Datum: middle of the underside, 2 above a 110 mm wide body.
- Carries tooling; a dust strip passes lengthwise through it.
- Tooling: M6 at x ±40, ±80, y ±42; 6 mm dowels (0, ±42).
- Yoke, reached through a 44 mm slot: seat 141 x 42 at z -15; M6 (±38, ±12), dowels (±62, 0), grease inlets (0, ±15).
- Strip, 60 wide, rises at 11° over two bars, 12 x 54 x 5, at x ±22.5 with bases at z 6; M3 at y ±12.
- Deflectors, 10 x 65.6 x 22, float at x ±119.8 under a 1.5 mm lid with M3 screws.
- Sides: flag, M4 at x ±13, z 13; M6 grease nipples at z 7.
- In an overrun the last 18 mm passes over a clamp 60 wide, its screw heads 3.4 above the underside.
- Load: 40 kg, centred anywhere over the table.
- Top face at z 40 or lower. Dry, dusty. 300 yearly.

Strip, tooling and grease all cross in this one piece, so it is milled from 6061-T6 plate: underside, top, then the side holes. It is 290 x 104 x 43 mm: 28 mm of table and 15 mm of neck.

A channel 62 mm wide carries the strip. The walls beside it are 21 mm wide and take the tool threads. They are joined by a floor 10 mm thick, which slopes at 11° toward windows where the strip comes up. With 40 kg over the middle of a long edge, the floor bends by 392 N x 32 mm = 12.5 N·m at the neck, under 20 MPa.

The neck, 140 x 40 mm, reaches down through the slot with 2 mm clear each side. Its screws are sunk to a 6.5 mm grip and lie under the strip.

Notches 5 mm deep under the end walls pass the clamp's screw heads with 1.6 mm to spare. The lid sits 3.5 mm deep, so its screw heads stay below the tool face. Flag threads are on both sides, so either side can take it.

The part in build123d (millimetres):

```python
"""Table. Origin in the middle of its underside, at the root of the neck."""

from math import radians, tan
from build123d import *

PITCH = {3: 0.5, 4: 0.7, 5: 0.8, 6: 1.0, 8: 1.25}
CORE = {3: 2.5, 4: 3.3, 5: 4.2, 6: 5.0, 8: 6.8}
CLEAR = {3: 3.4, 4: 4.5, 5: 5.5, 6: 6.6, 8: 9.0}
CAP_SEAT = {5: 9.5, 6: 11.0}
LEAD_IN = 0.5
REAM_ROOM = 1.5  # reamed depth under a dowel
UP, DOWN = Rot(0, 0, 0), Rot(180, 0, 0)
FRONT, BACK = Rot(90, 0, 0), Rot(-90, 0, 0)
SIDES = (-1, 1)
HANGING = (Align.CENTER, Align.CENTER, Align.MAX)
DOWEL_D, DOWEL_L, DOWEL_SLOT = 6, 16, 1
DOWEL_HOLE = DOWEL_L / 2 + REAM_ROOM
TABLE_L = 290
TABLE_W = 104
TABLE_T = 28
TABLE_R = 3
TOOL_ROW, TOOL_PITCH, TOOL_THREAD, TOOL_DOWEL_DEPTH = 42, 40, 12, 8
TOOL_HOLES = [(k * TOOL_PITCH, s * TOOL_ROW) for k in (-2, -1, 1, 2) for s in SIDES]
TOOL_DOWELS = [(0, s * TOOL_ROW) for s in SIDES]
LID_W = 66
LID_DEPTH = 3.5
LID_R = 3.5
END_WALL, TAB_SPAN, MID_TAB_X, MID_TAB_L = 20, 97, -20, 16
END_WALL_X = (TABLE_L - END_WALL) / 2
LID_SCREWS = [(x, s * TOOL_ROW) for x in (-END_WALL_X, MID_TAB_X, END_WALL_X) for s in SIDES]
SMALL_THREAD = 8  # M3 and M4
FLAG_HOLES, FLAG_Z, NIPPLE_Z, NIPPLE_L, NIPPLE_SUNK = [s * 13 for s in SIDES], 13, 7, 7, 2
CHANNEL_W, CHANNEL_R, BRIDGE_H, BRIDGE_FLAT, BRIDGE_END = 62, 5.5, 10, 29, 71
NECK_L = 140
NECK_W = 40
NECK_H = 15
TABLE_SCREWS, TABLE_GRIP = [(a * 38, b * 12) for a in SIDES for b in SIDES], 6.5
TABLE_DOWELS = [(s * 62, 0) for s in SIDES]
STRIP_SLOPE = 11
SLIDE_BAR, SLIDE_BAR_X = (12, 54, 12), 22.5  # long, wide, screws
BAR_FLOOR, BAR_POCKET = 6, (SLIDE_BAR[0] + 0.2, CHANNEL_W, 3.5)
END_NOTCH = (81, 5)  # width and depth; in an overrun the end wall passes over the strip clamp
DEFLECTOR_POCKET = (10.4, LID_W, 3.5)
DEFLECTOR_X = TABLE_L / 2 - END_WALL - DEFLECTOR_POCKET[0] / 2
NIPPLE_THREAD, GREASE_FEED, GREASE_FEED_D = NIPPLE_SUNK + NIPPLE_L + 2, 15, 3.4
GREASE_D = 3


def spots(facing, points):
    """Places for holes and screws on a face that looks the given way."""
    return Locations(*[Pos(*point) * facing for point in points])


def drilled(d, depth):
    Cylinder(d / 2, depth, align=HANGING, mode=Mode.SUBTRACT)


def tapped(size, depth):
    """A blind thread, with two pitches of its core hole under it."""
    drilled(size, depth)
    drilled(CORE[size], depth + 2 * PITCH[size])


def bored(d, depth):
    """A seat with its lead-in."""
    drilled(d, depth)
    Cone(d / 2, d / 2 + LEAD_IN, LEAD_IN, align=HANGING, mode=Mode.SUBTRACT)


def counterbored(size, seat, seat_depth, depth):
    drilled(CLEAR[size], depth)
    drilled(seat, seat_depth)


def dowel_pair(facing, points, rotation=0, d=DOWEL_D, depth=DOWEL_HOLE):
    """A reamed hole that locates, and a short slot in line with it that clocks."""
    with spots(facing, points[:1]):
        bored(d, depth)
    with BuildSketch(Plane(Pos(*points[1]) * facing)) as slot:
        SlotCenterToCenter(DOWEL_SLOT, d, rotation=rotation)
    extrude(slot.sketch, -depth, mode=Mode.SUBTRACT)


def outline(points, radius=0):
    with BuildSketch() as shape:
        with BuildLine():
            Polyline(points, close=True)
        make_face()
        if radius:
            fillet(shape.vertices(), radius)
    return shape.sketch


def lid_corners(play=0):
    """Outline of the table's cover, with a tab for each of its six screws."""
    edge, tip, wall, end = LID_W / 2 - play, TAB_SPAN / 2 - play, TABLE_L / 2 - END_WALL + play, TABLE_L / 2
    left, right = MID_TAB_X - MID_TAB_L / 2 + play, MID_TAB_X + MID_TAB_L / 2 - play
    side = [(end, tip, 0), (wall, tip, LID_R), (wall, edge, 0), (right, edge, 0), (right, tip, LID_R),
            (left, tip, LID_R), (left, edge, 0), (-wall, edge, 0), (-wall, tip, LID_R), (-end, tip, 0)]
    return side + [(x, -y, r) for x, y, r in reversed(side)]


def lid_outline(play=0):
    with BuildSketch() as shape:
        add(outline([(x, y) for x, y, _ in lid_corners(play)]))
        tips = [Vector(x, y) for x, y, r in lid_corners(play) if r]
        fillet([v for v in shape.vertices() if any((Vector(v) - tip).length < 0.01 for tip in tips)], LID_R)
    return shape.sketch


inner = TABLE_L / 2 - END_WALL
with BuildPart() as table:
    with BuildSketch():
        RectangleRounded(TABLE_L, TABLE_W, TABLE_R)
    extrude(amount=TABLE_T)
    Box(NECK_L, NECK_W, NECK_H, align=HANGING)
    extrude(Plane.XY.offset(TABLE_T) * lid_outline(), -LID_DEPTH, mode=Mode.SUBTRACT)
    with BuildSketch(Plane.XY.offset(BRIDGE_H)):  # channel for the strip
        RectangleRounded(2 * inner, CHANNEL_W, CHANNEL_R)
    extrude(amount=TABLE_T, mode=Mode.SUBTRACT)
    with BuildSketch():  # windows through which the strip climbs
        with Locations(*[(s * (inner + BRIDGE_END) / 2, 0) for s in SIDES]):
            RectangleRounded(inner - BRIDGE_END, CHANNEL_W, CHANNEL_R)
    extrude(amount=TABLE_T, mode=Mode.SUBTRACT)
    toe = BRIDGE_FLAT + BRIDGE_H / tan(radians(STRIP_SLOPE))
    for s in SIDES:  # ramps
        ramp = outline([(s * BRIDGE_FLAT, BRIDGE_H), (s * toe, 0), (s * toe, BRIDGE_H)])
        extrude(Plane.XZ * ramp, CHANNEL_W / 2, both=True, mode=Mode.SUBTRACT)
    with BuildSketch():  # notches under the end walls
        with Locations(*[(s * TABLE_L / 2, 0) for s in SIDES]):
            RectangleRounded(2 * (END_WALL + CHANNEL_R), END_NOTCH[0], CHANNEL_R)
    extrude(amount=END_NOTCH[1], mode=Mode.SUBTRACT)
    with BuildSketch():  # guides for the deflectors
        with Locations(*[(s * DEFLECTOR_X, 0) for s in SIDES]):
            RectangleRounded(*DEFLECTOR_POCKET)
    extrude(amount=TABLE_T, mode=Mode.SUBTRACT)
    with spots(UP, [(x, y, TABLE_T) for x, y in TOOL_HOLES]):
        tapped(6, TOOL_THREAD)
    with spots(UP, [(x, y, TABLE_T) for x, y in TOOL_DOWELS]):
        bored(DOWEL_D, TOOL_DOWEL_DEPTH)
    with spots(UP, [(x, y, TABLE_T - LID_DEPTH) for x, y in LID_SCREWS]):
        tapped(3, SMALL_THREAD)
    with BuildSketch(Plane.XY.offset(BAR_FLOOR)):
        with Locations(*[(s * SLIDE_BAR_X, 0) for s in SIDES]):
            RectangleRounded(*BAR_POCKET)
    extrude(amount=BRIDGE_H - BAR_FLOOR, mode=Mode.SUBTRACT)
    with spots(UP, [(a * SLIDE_BAR_X, b * SLIDE_BAR[2], BAR_FLOOR) for a in SIDES for b in SIDES]):
        tapped(3, SMALL_THREAD)
    with spots(UP, [(x, y, BRIDGE_H) for x, y in TABLE_SCREWS]):
        counterbored(6, CAP_SEAT[6], BRIDGE_H + NECK_H - TABLE_GRIP, BRIDGE_H + NECK_H)
    dowel_pair(DOWN, [(x, y, -NECK_H) for x, y in TABLE_DOWELS])
    with spots(DOWN, [(0, s * GREASE_FEED, -NECK_H) for s in SIDES]):  # grease, down to the yoke
        drilled(GREASE_D, NECK_H + NIPPLE_Z)
    for s, facing in zip(SIDES, (FRONT, BACK)):  # the flag goes on either side; each nipple feeds one guide block
        with spots(facing, [(x, s * TABLE_W / 2, FLAG_Z) for x in FLAG_HOLES]):
            tapped(4, SMALL_THREAD)
        with spots(facing, [(0, s * TABLE_W / 2, NIPPLE_Z)]):
            tapped(6, NIPPLE_THREAD)
            drilled(GREASE_FEED_D, TABLE_W / 2 - GREASE_FEED + GREASE_D / 2)

result = table.part
```
